Two latches sit in neighbouring housings on one axis. When either turns, the other must turn with it, without lost motion, because they release after only a few degrees. Design the piece that links them.

Datum: the plane where the housings meet. Each latch's round end stops 0.7 mm short of it and has a square socket, 2.40 mm across if extended to the datum and narrowing by 0.5° a side. The socket's floor is 4.2 mm from the datum. The latches are moulded plastic with thin walls round the sockets, so they must not be burst. The torque to pass on is about 25 N·mm. The two housings carry opposite poles at 600 V, so the piece must insulate. It is pushed in by hand, and the second housing then goes on over it. We make 200,000 products a year, with one in each.

No lost motion means a tight fit, while thin socket walls and hand assembly mean a light one. A square key with narrow crush ribs gives both. It is moulded in PA6-GF30 V0, which insulates.

The key is 2.44 mm square at its middle and tapers 0.5° a side toward both ends, like the sockets, so it is 0.02 mm tight on every side all along. Shallow hollows down each face leave only narrow ribs at the corners to touch, and these give way before the socket does. A 1 mm band in the middle stays fully square.

It is 8 mm long, which leaves 0.2 mm to each socket floor, and 0.3 mm chamfers start it by hand. At the hollows a 2 mm round core remains: 16 × 25 / (π × 2³) = 16 MPa in torsion, which is low for this plastic.

The part in build123d (millimetres):

```python
"""Coupler. A square key through the side walls, by which either latch turns the other."""

from math import copysign
from build123d import *

DRAFT = 0.5
TIGHT = 0.02
KEY = 2.4
CUT = Mode.SUBTRACT


def poly(*points, r=0):
    with BuildSketch() as sketch:
        with BuildLine():
            Polyline(*points, close=True)
        make_face()
        if r:
            fillet(sketch.vertices(), r)
    return sketch.sketch


def rect(x0, x1, y0, y1, r=0):
    return poly((x0, y0), (x1, y0), (x1, y1), (x0, y1), r=r)


def prism(sketch, z0, z1, mode=Mode.ADD):
    extrude(sketch.moved(Pos(0, 0, z0)), z1 - z0, dir=(0, 0, 1), mode=mode)


def slab(sketch, z0, *ends, mode=Mode.ADD, angle=DRAFT):
    """A moulded prism: full size at z0, drafted toward each of its ends."""
    for z1 in ends:
        for face in sketch.faces():
            with BuildPart() as p:
                prism(face, z0, z1)
                draft(p.faces().filter_by(Plane.XY, reverse=True), Plane.XY.offset(z0), copysign(angle, z1 - z0))
            add(p.part, mode=mode)


half = KEY / 2 + TIGHT
with BuildPart() as p:
    slab(rect(-half, half, -half, half), 0, -4, 4)
    chamfer(p.edges().group_by(Axis.Z)[0] + p.edges().group_by(Axis.Z)[-1], 0.3)
    with Locations((0, 0, -2.5), (0, 0, 2.5)), PolarLocations(4, 4):  # flutes leave crush ribs, against backlash
        Cylinder(3, 4, mode=CUT)

result = p.part
```
